- Passes the push of a hand knob down to a pinion, which it presses onto a cone so that the pinion drives.
- Datum: the pinion's top face. The pinion has a 12 mm bore there, and tooth roots on a 17.5 mm circle.
- An 11.7 mm hub end stands 11 mm up from the datum. An M8 stud continues above it.
- A plain bronze bush, 16 mm bore, steadies the sleeve from 69 to 81 mm above the datum.
- On top sits a hard washer, 8.4 mm bore, 16 mm outside and 1.6 mm thick. It must never come down on the bush.
- Above it come disc springs, 3 mm high when set, a second such washer, and the knob, its underside 89 mm above the datum.
- Push: 380 N. The sleeve turns with the pinion at up to 60 rpm, and slides slightly when the knob is set.

Anything round a stud and inside a bush is a tube, so I start from precision steel tube, face both ends and grind the outside. C45 gives a hard-wearing surface against bronze, and blackening adds almost nothing to the diameter.

The outside is 15.92 mm, for 0.08 mm of play in the bush: free to slide and still steady. The bore is 13 mm. That clears the hub end by about 0.7 mm all round, and leaves an end ring that lands on solid metal between the pinion's bore and its tooth roots.

A length of 82.8 mm brings the top 1.8 mm above the bush, so the washer presses on the sleeve alone, even after the cone has worn a little. The 66 mm² section carries 380 N at about 6 MPa. Nothing is gained by a thicker wall.

The model, in CadQuery:

```python
"""Clutch sleeve."""

import cadquery as cq

SLIP = 0.04
WASHER_8 = (8.4, 16, 1.6)
# a pack of DIN 2093 disc springs, face to face, with its two heights: count, outside, bore, thick, free, fitted
KNOB_SPRING = (4, 16, 8.2, 0.6, 4.2, 3)  # 380 N at the fitted height, under the knob
KNOB_PACK = KNOB_SPRING[5] + 2 * WASHER_8[2]
WEAVE_W = 8
ARM_Z = 57
SLEEVE_D = 16
SLEEVE_BORE = 13
STAR_Z = 150

WEAVE_PINION_Z = ARM_Z - WEAVE_W / 2
SLEEVE_L = STAR_Z - KNOB_PACK - WEAVE_PINION_Z - WEAVE_W

sleeve = (
    cq.Workplane("XY")
    .circle(SLEEVE_D / 2 - SLIP)
    .extrude(SLEEVE_L)
    .faces("<Z or >Z")
    .edges()
    .chamfer(0.3)
    .faces(">Z")
    .workplane()
    .hole(SLEEVE_BORE)
)

result = sleeve
```
